This conductor takes 2200 A, and 37 kA for 2 s in a fault, from the innermost turn of a transformer's foil winding to a copper link behind the upper core clamp. Heights count from the coil's foot and distances rearward from the limb's axis: the foil's edge, from 10 to 530 mm high, is joined to it 146 mm out, and the link's front face is 217.5 mm out, with four M12 bolts on 40 x 40 mm centred 702 mm high. On the way it must keep at least 5 mm from another lead, whose top over the coil is 561.5 mm high and whose cross bar runs behind this conductor, 224 mm out and from 574 to 654 mm high, and from the clamp, whose underside is at 594 mm and whose edge is 200 mm out; the slot for it in the coil's end rings is 92 mm wide, the oil reaches 100 °C, and 600 are needed a year.

Copper plate 80 x 9.53 gives 762 mm², so the load runs at 2200 / 762 = 2.9 A/mm². In the fault it is 48.5 A/mm², and two seconds heat the bar by 2.3e-8 x (48.5e6)² x 2 / 3.45e6 = 31 K. A width of 80 also leaves 6 at each side in the rings' slot.

The bar starts at the coil's foot, so the foil can be welded to it over its whole height. Above the coil it is cranked outward by 62 in two bends with an inside radius of 12. The level run lies from 571 to 580.5 high: 9.5 above the other lead and 13 below the clamp. The upper leg then passes the clamp's edge with over 7 to spare, and stands 6.4 in front of the other lead's cross bar.

It ends in a lap with four 13.5 holes.

CAD program (OpenSCAD, mm):

```openscad
// Start bar. Its z counts from the coil's foot, but the constants in _Z count from the underside of the tank's skids; y counts rearward from the tank's middle, which lies 10 behind the limb's axis.

$fn = 96;
eps = 0.01;

CLEAR_12 = 13.5;
SKID_H = 57;
FLOOR_T = 6.35;
FLOOR_Z = SKID_H + FLOOR_T;
CORE_Y = -10;
WINDOW_H = 600;
LIMB_W = 200;
FOOT = [101.6, 404, 12.7];
FOOT_PAD_UNDER = 5;
FOOT_Z = FLOOR_Z + 4;  // the core's feet hang 4 clear of the tank's floor
FOOT_TOP = FOOT_Z + FOOT[2];
LOWER_YOKE_Z = FOOT_TOP + FOOT_PAD_UNDER + LIMB_W / 2;
YOKE_SPAN = WINDOW_H + LIMB_W;
CORE_Z = LOWER_YOKE_Z + YOKE_SPAN / 2;
COIL_STRAIGHT = 40;
LV_R = [106, 137];
COIL_H = 540;
COIL_Z = CORE_Z - COIL_H / 2;
BAR_W = 80;
BAR_T = 9.53;
BAR_BEND = 12;
START_Y = CORE_Y + COIL_STRAIGHT + LV_R[0];
START_RISE_Y = 198;
START_OVER = 31;
LAP_Z = 1017;
LAP_HOLES = 40;

function unit(v) = v / norm(v);
function left(v) = [-v[1], v[0]];

// Bend at corner p from direction u to v, square to each other; d is the distance to the left of the middle line.
function bend(p, u, v, r, d) =
    let (c = p + r * (v - u), rd = r - sign(cross(u, v)) * d, n = ceil($fn / 4))
    [for (i = [0:n]) let (a = 90 * i / n) c + rd * (u * sin(a) - v * cos(a))];

// One face of the sheet, at distance d to the left of the middle line.
function side(points, r, d) =
    let (
        last = len(points) - 1,
        dirs = [for (i = [0:last - 1]) unit(points[i + 1] - points[i])]
    )
    concat(
        [points[0] + d * left(dirs[0])],
        [for (i = [1:last - 1]) each bend(points[i], dirs[i - 1], dirs[i], r, d)],
        [points[last] + d * left(dirs[last - 1])]
    );

// Section of bent sheet along its middle line.
module bent_section(points, thickness, radius) {
    r = radius + thickness / 2;
    outer = side(points, r, thickness / 2);
    inner = side(points, r, -thickness / 2);
    polygon(concat(outer, [for (i = [len(inner) - 1:-1:0]) inner[i]]));
}

// Up through the winding, out over the coil and up behind the clamp; origin on the coil's foot.
function lead_line(y_in, y_out, over, top) =
    let (half = BAR_T / 2, level = COIL_H + over + BAR_T / 2)
    [[y_in + half, 0], [y_in + half, level], [y_out + half, level], [y_out + half, top - COIL_Z]];

START_LINE = lead_line(START_Y, START_RISE_Y, START_OVER, LAP_Z + BAR_W / 2);

difference() {
    rotate([90, 0, 90])
        linear_extrude(BAR_W, center = true)
            bent_section(START_LINE, BAR_T, BAR_BEND);

    for (x = [-1, 1] * LAP_HOLES / 2, z = [-1, 1] * LAP_HOLES / 2)
        translate([x, START_RISE_Y - eps, LAP_Z - COIL_Z + z])
            rotate([-90, 0, 0])
                cylinder(h = BAR_T + 2 * eps, d = CLEAR_12);
}
```
